- Encloses two motors and their wiring behind a robot's elbow; removed for service.
- Datum: the bulkhead's rear face is x = 0, forward positive; z is up from the elbow axis, which runs along y; y is left from the robot's middle plane.
- Bulkhead outline, a belt round circles (y, z, radius): (28, 132, 54), (−68, 146, 40), (−122, 122, 30), (−120, 6, 20), (−92, −46, 20), (62, −46, 20). A gasket takes 0.8 mm.
- Four 5.5 mm holes pass through the bulkhead at (−140, 128), (−130, 8), (−98, −56) and (22, −57). M5 × 20 heads bear 11 mm in front of its rear face.
- The housing closes the left side, with its edge at y = 41. A sponge strip needs a 1 mm gap there.
- Motor one: x −21 to −111, z ±45, back to y = −99.
- Motor two: 60 mm square with notched corners, axis at y −84, z 124.5, back to x = −96; its narrower encoder ends at −120.
- Overspray, IP54. 1,500 a year.

This is a deep shell with two open sides and no load but its own weight. Aluminium A356, gravity die cast, gives the shape in one piece, and 1,500 a year pays for a metal mould.

The front edge follows the bulkhead. From there the shell narrows to a knee at x = −88 and more steeply to its back at −136, with 15 mm rounding. That taper also lets the core draw out forwards. The wall is about 4.5 mm, so the inside of the back lies 11.5 mm behind the second motor's encoder and 20 mm behind the first motor.

The screws come from the front, so the cover needs threads at its front edge. Four ribs run back from there along the wall. They grow from 5 to 8 mm radius toward the rear, which is their draft. M5 threads 9.8 mm deep take the 8.2 mm of screw that reaches them.

Both open edges are faced flat: the front at x = −0.8 for the gasket, the side at y = 40 for the strip.

The part in FreeCAD (millimetres):

```python
"""Elbow cover."""

import math
import FreeCAD as App
import Part
from FreeCAD import Vector

SQUEEZED = 0.8
SPONGE_GAP = 1
PITCH = 0.8
SMALL_REDUCER_LENGTH = 44
MOTOR_SEAT = 31
COVER_WALL = 4
J3_SEAT = 116
BULKHEAD = [(28, 132, 54), (-68, 146, 40), (-122, 122, 30), (-120, 6, 20), (-92, -46, 20), (62, -46, 20)]
ELBOW_BACK = -136
ELBOW_KNEE, ELBOW_COVER_KNEE = -88, [(28, 122, 54), (-72, 136, 40), (-110, 127, 30), (-117, 7, 20), (-91, -41, 20), (62, -41, 20)]
ELBOW_COVER_BACK = [(28, 100, 54), (-72, 119, 40), (-102, 119, 30), (-112, 8, 20), (-90, -36, 20), (62, -36, 20)]
J3_MOTOR_LEVEL = J3_SEAT - SMALL_REDUCER_LENGTH - MOTOR_SEAT
ELBOW_COVER_EDGE = J3_MOTOR_LEVEL - SPONGE_GAP
ELBOW_COVER_SPOTS = [(-140, 128), (-130, 8), (-98, -56), (22, -57)]
ELBOW_COVER_RIBS = [(-158, 138), (-150, 8), (-106, -74), (22, -77)]
SCREW_SIZE, SCREW_LENGTH, SCREW_GRIP = 5, 20, 11 + SQUEEZED


def inset(outline, by):
    return [(u, v, r - by) for u, v, r in outline]


def belt(x, outline):
    """The wire of a belt drawn anticlockwise round circles (y, z, radius), at this x."""
    def polar(radius, angle, centre):
        a = math.radians(angle)
        return Vector(x, centre[0] + radius * math.cos(a), centre[1] + radius * math.sin(a))

    pairs = list(zip(outline, outline[1:] + outline[:1]))
    normals = []
    for a, b in pairs:
        heading = math.atan2(b[1] - a[1], b[0] - a[0])
        normals.append(math.degrees(heading - math.acos((a[2] - b[2]) / math.dist(a[:2], b[:2]))))
    edges = []
    for k, (a, b) in enumerate(pairs):
        come, go = normals[k - 1], normals[k]
        turn = (go - come) % 360
        edges.append(Part.Arc(*(polar(a[2], come + turn * t, a) for t in (0, 0.5, 1))).toShape())
        edges.append(Part.LineSegment(polar(a[2], go, a), polar(b[2], go, b)).toShape())
    return Part.Wire(edges)


def blend(*sections):
    """A ruled loft through (x, outline) sections."""
    return Part.makeLoft([belt(x, outline) for x, outline in sections], True, True)


def elbow_shell(wall=0):
    """The hood behind the bulkhead; its left side belongs to the housing, the rest is the cover."""
    back = ELBOW_BACK + wall
    shell = blend(
        (0, inset(BULKHEAD, wall)),
        (ELBOW_KNEE, inset(ELBOW_COVER_KNEE, wall)),
        (back, inset(ELBOW_COVER_BACK, wall)),
    )
    return shell.makeFillet(15 - wall, [e for e in shell.Edges if e.CenterOfMass.x < back + 0.01])


def elbow_cover_blank():
    room = elbow_shell(COVER_WALL + 0.5)
    for spot, rim in zip(ELBOW_COVER_SPOTS, ELBOW_COVER_RIBS):
        room = room.cut(blend((1, [(*spot, 5), (*rim, 6)]), (ELBOW_BACK, [(*spot, 8), (*rim, 9)])))
    blank = elbow_shell().cut(room)
    low = Vector(ELBOW_BACK - 20, -200, -100)
    keep = Part.makeBox(-SQUEEZED - low.x, ELBOW_COVER_EDGE - low.y, 320, low)
    return blank.common(keep)


part = elbow_cover_blank()

# Tapped holes, each with its pilot drilling
depth = SCREW_LENGTH - SCREW_GRIP + 2 * PITCH
for y, z in ELBOW_COVER_SPOTS:
    mouth = Vector(-SQUEEZED, y, z)
    part = part.cut(Part.makeCylinder(SCREW_SIZE / 2, depth, mouth, Vector(-1, 0, 0)))
    part = part.cut(Part.makeCylinder((SCREW_SIZE - PITCH) / 2, depth + 2 * PITCH, mouth, Vector(-1, 0, 0)))

result = part
Part.show(result)
```
